- This panel closes the console of a wheelchair's arm and carries the rider's stop button and display.
- Datum: the middle of the console's opening; x runs up the panel.
- Opening: 100 × 38 mm, corners R6. From the middle line, both ends lean inward by 3°.
- Behind it, a cast beam offers two lands, 12 mm wide, at x -47 to -34 and x 14 to 25; the last 2 mm at each end are rounded off. On the middle line they lie 3 mm below the console's surface. From there the lands fall by 2° to either side, and the surface by 1.5°.
- Stop button: 16 mm body, 24 mm head, centred at x 36.
- Display: a 46 × 32 mm module behind the panel, centred at x -10; its 42 × 24 mm screen stands 3 mm forward.
- Load: a slap on the button, taken as 200 N.
- Wiped daily with disinfectant.
- 500 a year.

On the middle line, a 3 mm plate fills the depth between lands and surface. It brings the screen flush with its face, so there is no ledge to hold dirt there. Toward the sides the console's surface falls away, so the panel's long edges stand 0.5 mm proud; they hold dirt, and the daily wipe must run along them.

The button's middle overhangs the flat of the upper land by 13 mm. A 200 N slap bends the plate by 2.6 N m; on a section 37.6 × 3 mm that is 46 MPa. The land is narrower than the plate, so the stress peaks above it; but once the lands are milled flat, as they must be (see below), even if a strip 12 mm wide carried it all, that would be 144 MPa, under the 160 MPa that 5052-H32 bears at least before it yields.

As drawn, the plate rests only on the lands' middle line. A slap on the button's rim, 12 mm to one side, tries to rock it with 2.4 N m. The screws stand on that same line, and could keep the plate level only by being bent: 2.4 N m puts about 800 MPa into the 3.1 mm core of an M4 screw, on top of its pull. The panel would rock, and could work its screws loose.

So the beam's lands must be cast 0.5 mm higher, and milled flat to 3 mm below the surface before they are tapped. The plate then bears on them as far as 5 mm to either side. An M4 screw, tightened to 1.5 N m, pulls with about 1.9 kN, and so holds about 9 N m.

The outline follows the opening with a 0.2 mm gap all round, including the 3° ends. The button's hole is 16.2 mm and the screen's window 42.4 × 24.4 mm. Two 4.5 mm holes, at x -41 and 19.5, take M4 screws into the lands; the upper one sits in the web between screen and button.

All of this is one flat laser cut with no tool to pay for. Tumbling removes the burrs, and black anodising stands up to wiping better than paint on such thin edges.

The part in build123d (millimetres):

```python
"""Console panel."""

import math
from build123d import *

NOTCH_LEAN = 3
CLEAR = {2.5: 2.9, 3: 3.4, 4: 4.5, 5: 5.5, 6: 6.6, 8: 9}
PANEL_L = 100
PANEL_W = 38
PANEL_T = 3
STOP_BUTTON_AT, DISPLAY_AT, SCREEN, PANEL_SCREWS = (36, 0), (-10, 0), (42, 24), [(-41, 0), (19.5, 0)]  # up the panel from its middle


def panel_outline(gap):
    """The console's opening, or with a gap its panel; from the middle line, both ends lean inward"""
    tip, half = PANEL_L / 2 - gap, PANEL_W / 2 - gap
    corner = tip - half * math.tan(math.radians(NOTCH_LEAN))
    with BuildSketch() as outline:
        Polygon((tip, 0), (corner, half), (-corner, half), (-tip, 0), (-corner, -half), (corner, -half), align=None)
        fillet(outline.vertices().filter_by(lambda v: abs(v.Y) > 1), 6)
    return outline.sketch


with BuildPart() as part:
    with BuildSketch():
        add(panel_outline(0.2))
        with Locations(STOP_BUTTON_AT):
            Circle(8.1, mode=Mode.SUBTRACT)
        with Locations(DISPLAY_AT):
            RectangleRounded(SCREEN[0] + 0.4, SCREEN[1] + 0.4, 1, mode=Mode.SUBTRACT)
        with Locations(*PANEL_SCREWS):
            Circle(CLEAR[4] / 2, mode=Mode.SUBTRACT)
    extrude(amount=PANEL_T)

result = part.part
```
